This is the rear shell of a lithium-ion pack of about 2.6 kg that is carried by its handle and dropped into a mower's well, whose wall lies 16.6 mm behind the parting plane. Measured from the pack's foot and middle, the front shell is 200 mm wide and 139 mm high with 9 mm corners, and its handle narrows from 180 mm wide at 120 mm up to 128 mm at 186 mm, with 12 mm corners, round a grip hole that narrows from 100 mm wide at 143 mm up to 92 mm at 166 mm, with 7 mm corners. Its 2.5 mm wall has a rebate, 1.25 mm in from the outside and 2.2 mm deep, broken for 34.4 mm at the foot by a plug; six 2.9 mm screws come through at 84 mm out and 16 and 123 mm up, and at 62 mm out and 159 mm up, and reach 10 mm past the parting, while the cells reach 13.3 mm; 2,000 a year.

Lithium cells call for a plastic that puts itself out, and a pack that is carried about calls for a tough one. PC-ABS of class V0 is both.

The cover is 16 mm deep with a 2.5 mm wall. That leaves 13.5 mm inside, just over the cells' 13.3 mm, so the back wall keeps them from shifting, and 0.6 mm remains to the well.

A tongue 2 mm long fits the rebate with 0.1 mm of play, lines up the two shells and makes a longer path for water. It stops short on both sides of the plug.

Six bosses, 6.4 mm across, have 12 mm pilot holes for the screws, so no thread shows on the back. Two of them stand beside the grip, where the handle's pull would open the seam. The cover forms half of the handle, and its grip hole widens away from the parting, so everything draws one way.

The model, in FreeCAD:

```python
"""Battery cover."""

import FreeCAD as App
import Part
from FreeCAD import Vector
import math

DRAFT = 1
FINE_PILOT = 2.3
PACK_HALF = 100
PACK_H = 139
PACK_FRONT = 64
PACK_BACK = 16
PACK_WALL = 2.5
PACK_HANDLE, PACK_GRIP = [(-90, 120), (-64, 186), (64, 186), (90, 120)], [(-50, 143), (-46, 166), (46, 166), (50, 143)]
PACK_SCREWS = [(s * x, z) for x, z in ((84, 16), (84, 123), (62, 159)) for s in (1, -1)]
PLUG_Y = -7
PACK_LAP = 2
AFT = Vector(0, 1, 0)


def tan(degrees):
    return math.tan(math.radians(degrees))


def mitres(line):
    """For each corner of an open line, the step that moves its stretches 1 to their left."""
    left = [((p[1] - q[1]) / math.dist(p, q), (q[0] - p[0]) / math.dist(p, q)) for p, q in zip(line, line[1:])]
    return [((a[0] + b[0]) / (k := 1 + a[0] * b[0] + a[1] * b[1]), (a[1] + b[1]) / k) for a, b in zip([left[0], *left], [*left, left[-1]])]


def inset(line, w):
    return [(x + w * dx, y + w * dy) for (x, y), (dx, dy) in zip(line, mitres(line))]


def shrunk(corners, w):
    """A closed outline, listed clockwise, drawn in by w."""
    return inset([corners[-1], *corners, corners[0]], -w)[1:-1]


def lofted(*wires):
    return Part.makeLoft(list(wires), True, True)


def outline(y, corners, radius):
    """A closed outline on the XZ plane at y, with one corner radius."""
    points = [Vector(x, y, z) for x, z in corners]
    arcs = []
    for before, p, after in zip([points[-1], *points], points, [*points[1:], points[0]]):
        u = (before - p).normalize()
        v = (after - p).normalize()
        half = u.getAngle(v) / 2
        reach = radius / math.tan(half)
        middle = p + (u + v).normalize() * (radius / math.sin(half) - radius)
        arcs.append((p + u * reach, middle, p + v * reach))
    edges = []
    for arc, following in zip(arcs, [*arcs[1:], arcs[0]]):
        edges.append(Part.Arc(*arc).toShape())
        edges.append(Part.LineSegment(arc[2], following[0]).toShape())
    return Part.Wire(edges)


def cone(at, d, length, way, draft=DRAFT):
    """A round boss or core pin, d across at its start; it narrows along way, or widens if the draft is negative."""
    return Part.makeCone(d / 2, d / 2 - length * tan(draft), length, Vector(*at), way)


def pilot(at, d, depth, way):
    """The cored hole for a thread-forming screw."""
    return cone(at, d, depth, way, 0.55)


def block(x0, x1, y0, y1, z0, z1):
    return Part.makeBox(x1 - x0, y1 - y0, z1 - z0, Vector(x0, y0, z0))


def pack_form(plane_y, depth, corners, radius, w):
    """Part of a case half: an outline that runs from plane_y to depth, with draft from the parting (y = 0)."""
    way = math.copysign(1, depth)
    wires = []
    for y in (plane_y - way * w, depth - way * w):
        g = w + abs(y) * tan(0.6)
        wires.append(outline(y, shrunk(corners, g), radius - g))
    return lofted(*wires)


def pack_body(depth, w=0.0):
    way = math.copysign(1, depth)
    body = pack_form(0, depth, [(-PACK_HALF, 0), (-PACK_HALF, PACK_H), (PACK_HALF, PACK_H), (PACK_HALF, 0)], 9, w)
    body = body.fuse(pack_form(0, way * (PACK_BACK - 1), PACK_HANDLE, 12, w)).removeSplitter()
    grip = []
    for y in (-5, 20):
        g = w + y * tan(DRAFT)
        grip.append(outline(way * y, shrunk(PACK_GRIP, -g), 7 + g))
    return body.cut(lofted(*grip))


def plug_notch():
    return block(-17.2, 17.2, 2 * PLUG_Y - 0.2, 1, -1, 4)


def pack_lap(w, depth):
    """The cover's tongue, or the rebate for it in the case"""
    return pack_body(-PACK_FRONT, w).common(block(-200, 200, -depth, 0, -10, 200))


def make_battery_cover():
    cover = pack_body(PACK_BACK).fuse(pack_lap(PACK_WALL / 2 + 0.1, PACK_LAP).cut(plug_notch())).removeSplitter()
    cover = cover.cut(pack_body(PACK_BACK, PACK_WALL).cut([cone((x, 0, z), 6.4, 20, AFT, -0.6) for x, z in PACK_SCREWS]))
    cover = cover.cut([pilot((x, 0, z), FINE_PILOT, 12, AFT) for x, z in PACK_SCREWS])
    return cover.removeSplitter()


result = make_battery_cover()
Part.show(result)
```
